- Seals the horizontal edges of a through-wall air conditioner's sheet panels against the frame's cross members, at -30 to 55 °C; to IP55 where they part outdoor air from indoor air.
- Datum: x from the cabinet's centre plane, height from the seal's centre line; mm.
- Gap between frame and panel when screwed down: 2.
- Upright seals on both sides have their inner edges at x ±379.
- The cross members end at x ±371 to ±372.5, and the side walls' lips begin at ±373, in the same plane.
- At seven of the ten places, standoffs 7.1 across stand on the centre line at x 0 and ±302, with the panel's screws in them. Three places have neither standoffs nor screws on that line. These have indoor air on both sides, and at two of them the strip and its holes lie across the 1 mm seam between two panels.
- Narrowest seat: 7 to each side of the centre line.
- Panels come off for service and go back on the same seal.
- Ten per cabinet: 20,000 a year.

At seven places the 2 mm gap is fixed by metal standoffs, so the foam's thickness alone sets the squeeze. At 3 mm it is pressed by (3 - 2) / 3 = 33 %, however hard the screws are turned.

The strip is 14 wide, which just fills the narrowest seat. Its length of 758 brings it up against both upright seals, so it also crosses the small gap between each cross member and the side wall's lip.

Three holes of 8 clear the standoffs by 0.45 all round, and 3 of foam is left on each side of a hole. The three places without standoffs use the same strip: sheet metal closes the holes from behind, and the foam round them still touches the panels. But no screws hold the panels' edges there between the side walls, so the foam bows them out and loses part of its 33 % squeeze. Some indoor air may leak past these three; IP55 doesn't rest on them. One shape for all ten places makes 20,000 a year from a single steel-rule die.

An adhesive back keeps the strip on the frame when a panel comes off.

The part in CadQuery (millimetres):

```python
"""Cross seal."""

import cadquery as cq

SEAL_W = 14
SEAL_T = 3
SEAL_HOLE = 8
X_SCREW = 386
CROSS_SCREWS = (-302, 0, 302)

result = (
    cq.Workplane("XZ")
    .rect(2 * X_SCREW - SEAL_W, SEAL_W)
    .pushPoints([(x, 0) for x in CROSS_SCREWS])
    .circle(SEAL_HOLE / 2)
    .extrude(SEAL_T)
)
```
